Heights here are from a drone motor's mounting face. The shaft joins the spinning cap to two ball bearings, at up to 38,850 rpm.

The bearings have 2 mm bores and inner rings 3 mm across. They fill z = 0.2 to 2.2 and 9 to 11, and the shaft must slide through them. Above, the aluminium cap has a reamed 2 H7 bore from its ceiling at z = 11.6 up to z = 19. That joint alone carries 3 N of thrust and crash knocks, with no glue or screw. Expect up to 1.5 kN to press it home.

Below the lower bearing come a 0.3 mm shim and a 0.4 mm retaining clip for a 1.5 mm groove, with 0.1 mm of end play. They turn in a hole 5 mm across and 4 mm deep. Dry outdoor air, some dust. 8,000 a year.

Two fits on one 2 mm shaft decide its form. It runs at 1.99 mm through the bearings and steps to 2.02 mm in the cap, an interference of up to 0.02 mm over 6 mm of length. The sizes need grinding, so it is turned from stainless 420, hardened and ground. That steel also stands outdoor air without plating.

Between the two diameters is a collar, 2.9 mm across and 0.6 mm thick. The press tool pushes on its lower face until the collar meets the cap's ceiling. At 1.5 kN that face, 3.5 mm², sees about 430 MPa, which the hardened steel takes. In service the collar faces the upper bearing's inner ring and stays inside its 3 mm.

The groove is 1.5 mm in diameter and 0.5 mm wide, with its top at z = −0.1. The shaft ends 1.4 mm below the mounting face, well inside the hole. Overall it is 19 mm long.

The model, in CadQuery:

```python
"""Motor shaft."""

import cadquery as cq

TUBE_TOP = 11
BEARING_BORE = 2
BEARING_LOW = 0.2
COLLAR_D, COLLAR_T = 2.9, 0.6  # the shaft is pressed in by its collar, until that meets the cap
SHIM_T = 0.3
END_PLAY = 0.1
CAP_CEILING = TUBE_TOP + COLLAR_T
PRESS, SLIP, EDGE = 0.02, 0.01, 0.2  # the shaft is s6 in the H7 bore of the cap, and that fit carries the thrust
GROOVE_D, GROOVE_W, CLIP_T = 1.5, 0.5, 0.4  # DIN 6799 1.5
GROOVE_TOP = BEARING_LOW - SHIM_T - END_PLAY - CLIP_T + GROOVE_W
SHAFT_LOW, SHAFT_TOP = -1.4, 17.6

run, fit, groove = (BEARING_BORE - SLIP) / 2, (BEARING_BORE + PRESS) / 2, GROOVE_D / 2
shaft = (
    cq.Workplane("XZ")
    .polyline([(0, SHAFT_LOW), (run - EDGE, SHAFT_LOW), (run, SHAFT_LOW + EDGE), (run, GROOVE_TOP - GROOVE_W), (groove, GROOVE_TOP - GROOVE_W),
               (groove, GROOVE_TOP), (run, GROOVE_TOP), (run, TUBE_TOP), (COLLAR_D / 2, TUBE_TOP), (COLLAR_D / 2, CAP_CEILING), (fit, CAP_CEILING),
               (fit, SHAFT_TOP - EDGE), (fit - EDGE, SHAFT_TOP), (0, SHAFT_TOP)])
    .close()
    .revolve(360, (0, 0, 0), (0, 1, 0))
)

result = shaft
```
